This plate is the left track's inboard side. Datum: y aft, z up from the glass, track-side face x = 0, inboard negative.
- Road-wheel flanges: 33.85 mm spigots at y 0, ±160, z 65; M6 at ±31 in y.
- Drive flange: same spigot, y 335, z 90; M6 on a 40 mm square.
- Idler axle, 15 mm: slides y −345 to −290, z 90.
- Spacers: M8 at y ±80, ±232, z 48; M6 at y 0, ±80, ±232, z 126.
- Tension bar: M8, y −226, z 90.
- Cross tubes: M6, y ±260, z 57 and 123.
- Head bracket: M8 at (−385, 62), (−373, 135).
- Lifting bar: M6, y 258, 315, 372, z 147.5.
- Vertical screws at x −15, seat z 162: M6 y −360, −328; M8 y 357; M5 y ±237.

A tether may pull 3.1 kN sideways at the rear tube. Wet, outdoors; 150 yearly.

Nearly everything here bolts to one flat face, and a few screws stand upright at z 162. One sheet with one fold gives both: a 2 mm web and a 27 mm lip turned inboard along the top, which also stiffens the long edge. Laser and press brake suit 150 a year and need no tooling.

I choose S355 because the tether's sideways pull bends the web out of its plane.

The flange holes are 34 mm, so the spigots locate the bearings and the screws only clamp. Flange and cross-tube screws get 8.75 mm holes for clinch nuts, since a spanner can't reach behind them once the track is closed. The M5 screws get clinch nuts too, in 6.4 mm holes. The nuts must be a hardened grade to bite into S355. The idler slot is 15.5 mm wide.

Two stepped windows between the fixings save about 0.25 kg. Long outer and window edges are broken by 0.3 mm for hands, and zinc plating follows.

CAD program (build123d, mm):

```python
"""Left inner plate."""

from functools import cache
from build123d import *

SHEET = 2
EDGE_BREAK, HOLE_RIM = 0.3, 120  # sheets too long to tumble are brushed along their cut edges; an opening with a shorter rim is a hole
CLEAR = {3: 3.2, 4: 4.5, 5: 5.5, 6: 6.6, 8: 9}
CLINCH_HOLE = {5: 6.4, 6: 8.75}
TRACK_X, PLATE_GAP = 280, 110
INNER_X = TRACK_X - PLATE_GAP / 2
WHEEL_Y = 335
WHEEL_Z = 90
TOOTH_H = 5
SPROCKET_R = 75
IDLER_R, ROAD_R = SPROCKET_R - TOOTH_H, 45
ROAD_Z, ROAD_YS = WHEEL_Z - IDLER_R + ROAD_R, (-160, 0, 160)
PILOT_HOLE = 34
OVAL_BOLT = 31
SQUARE_BOLT = 20
SLOT_YS, SLOT_W = (-345, -290), 15.5
BAR_Y = -226
LOW_TIES = [(y, 48) for y in (-232, -80, 80, 232)]
HIGH_TIES = [(y, 126) for y in (-232, -80, 0, 80, 232)]
PLATE_TOP, PLATE_LIP, LIP_HOLE_X = 162, 27, 210
LIP_BAR = 25
LIP_BAR_Y = 315
LIP_BAR_PITCH = 57
INNER_OUTLINE = [(-381, 22), (370, 22), (385, 37), (385, 170), (-385, 170), (-385, 150), (-403, 110), (-403, 44)]
INNER_WINDOWS = [(-80, 87, 66, 50), (80, 87, 66, 50), (-156, 121, 110, 44), (156, 121, 110, 44)]
LIP_SCREW_Y = 237
TUBE_Y = 260
TUBE_BOLT = 33
POST_YS = (-360, -328)
EYE_POST_Y = 357
PIVOT = (-385, 62)
BRACKET_BOLT = (-373, 135)


def corners(width, length, inset):
    return [(sx * (width / 2 - inset), sy * (length / 2 - inset)) for sx in (-1, 1) for sy in (-1, 1)]


def folded(points, t, plane, radii=None):
    """Section of folded sheet: points run along one face, the metal lies to their left; inside radii are t unless given."""
    spots = [Vector(*p) for p in points]
    ways = [(b - a).normalized() for a, b in zip(spots, spots[1:])]
    normals = [Vector(-w.Y, w.X) for w in ways]
    others = [p + (a + b) * (t / (1 + a.dot(b))) for p, a, b in zip(spots, normals[:1] + normals, normals + normals[-1:])]
    with BuildSketch(plane) as section:
        Polygon(*spots, *reversed(others))
        for k, r in enumerate(radii or [t] * (len(spots) - 2), 1):
            inside, outside = (others[k], spots[k]) if ways[k - 1].cross(ways[k]).Z > 0 else (spots[k], others[k])
            fillet(section.vertices().sort_by_distance(inside)[0], r)
            fillet(section.vertices().sort_by_distance(outside)[0], r + t)
    return section.sketch


def cut_edges(part, t):
    """The sharp edges along a sheet's outline and windows. Holes keep theirs, which clinch nuts need."""
    holes, normals = {edge for face in part.faces() for wire in face.inner_wires() if wire.length < HOLE_RIM for edge in wire.edges()}, {}
    for face in part.faces():
        for edge in set(face.edges()) - holes:
            normals.setdefault(edge, []).append(face.normal_at(edge @ 0.5))
    return [edge for edge in part.edges() if edge in normals and normals[edge][0].get_angle(normals[edge][-1]) > 45 and abs(edge.length - t) > 0.01]


def circles(groups, plane=Plane.XY):
    """A hole pattern: (diameter, centres) for each size."""
    with BuildSketch(plane) as pattern:
        for d, centres in groups:
            with Locations(*centres):
                Circle(d / 2)
    return pattern.sketch


ROAD_BOLTS = [(y + s * OVAL_BOLT, ROAD_Z) for y in ROAD_YS for s in (-1, 1)]
DRIVE_BOLTS = [(WHEEL_Y + y, WHEEL_Z + z) for y, z in corners(2 * SQUARE_BOLT, 2 * SQUARE_BOLT, 0)]
TUBE_BOLTS = [(y, WHEEL_Z + z) for y in (-TUBE_Y, TUBE_Y) for z in (-TUBE_BOLT, TUBE_BOLT)]
LIP_BAR_Z = PLATE_TOP - SHEET - LIP_BAR / 2
LIP_BAR_BOLTS = [(LIP_BAR_Y + k * LIP_BAR_PITCH, LIP_BAR_Z) for k in (-1, 0, 1)]


def axle_holes(plane):
    """What both side plates of a track have in common."""
    with BuildSketch(plane) as holes:
        with Locations(*[(y, ROAD_Z) for y in ROAD_YS], (WHEEL_Y, WHEEL_Z)):
            Circle(PILOT_HOLE / 2)
        with Locations(*ROAD_BOLTS, *DRIVE_BOLTS):
            Circle(CLINCH_HOLE[6] / 2)
        with Locations(*LOW_TIES, (BAR_Y, WHEEL_Z)):
            Circle(CLEAR[8] / 2)
        with Locations(*HIGH_TIES):
            Circle(CLEAR[6] / 2)
        with Locations((sum(SLOT_YS) / 2, WHEEL_Z)):
            SlotCenterToCenter(SLOT_YS[1] - SLOT_YS[0], SLOT_W)
    return holes.sketch


@cache
def make_left_inner_plate(brushed=True):
    lip_x = LIP_HOLE_X - INNER_X
    with BuildPart() as plate:
        extrude(folded([(0, 0), (0, PLATE_TOP), (-PLATE_LIP, PLATE_TOP)], SHEET, Plane.XZ), 450, both=True)
        with BuildSketch(Plane.YZ) as side:
            Polygon(*INNER_OUTLINE)
            fillet(side.vertices().filter_by_position(Axis.Y, 0, 120), 12)
            for y, z, length, height in INNER_WINDOWS:
                with Locations((y, z)):
                    RectangleRounded(length, height, 12, mode=Mode.SUBTRACT)
        extrude(amount=-2 * PLATE_LIP, mode=Mode.INTERSECT)
        extrude(axle_holes(Plane.YZ), -SHEET, mode=Mode.SUBTRACT)
        extrude(circles([(CLINCH_HOLE[6], TUBE_BOLTS), (CLEAR[6], LIP_BAR_BOLTS), (CLEAR[8], [PIVOT, BRACKET_BOLT])], Plane.YZ), -SHEET, mode=Mode.SUBTRACT)
        lip_holes = [(CLEAR[6], [(lip_x, y) for y in POST_YS]), (CLEAR[8], [(lip_x, EYE_POST_Y)]), (CLINCH_HOLE[5], [(lip_x, -LIP_SCREW_Y), (lip_x, LIP_SCREW_Y)])]
        extrude(circles(lip_holes, Plane.XY.offset(PLATE_TOP)), -SHEET, mode=Mode.SUBTRACT)
        if brushed:
            chamfer(cut_edges(plate.part, SHEET), EDGE_BREAK)
    return plate.part


result = make_left_inner_plate()
```
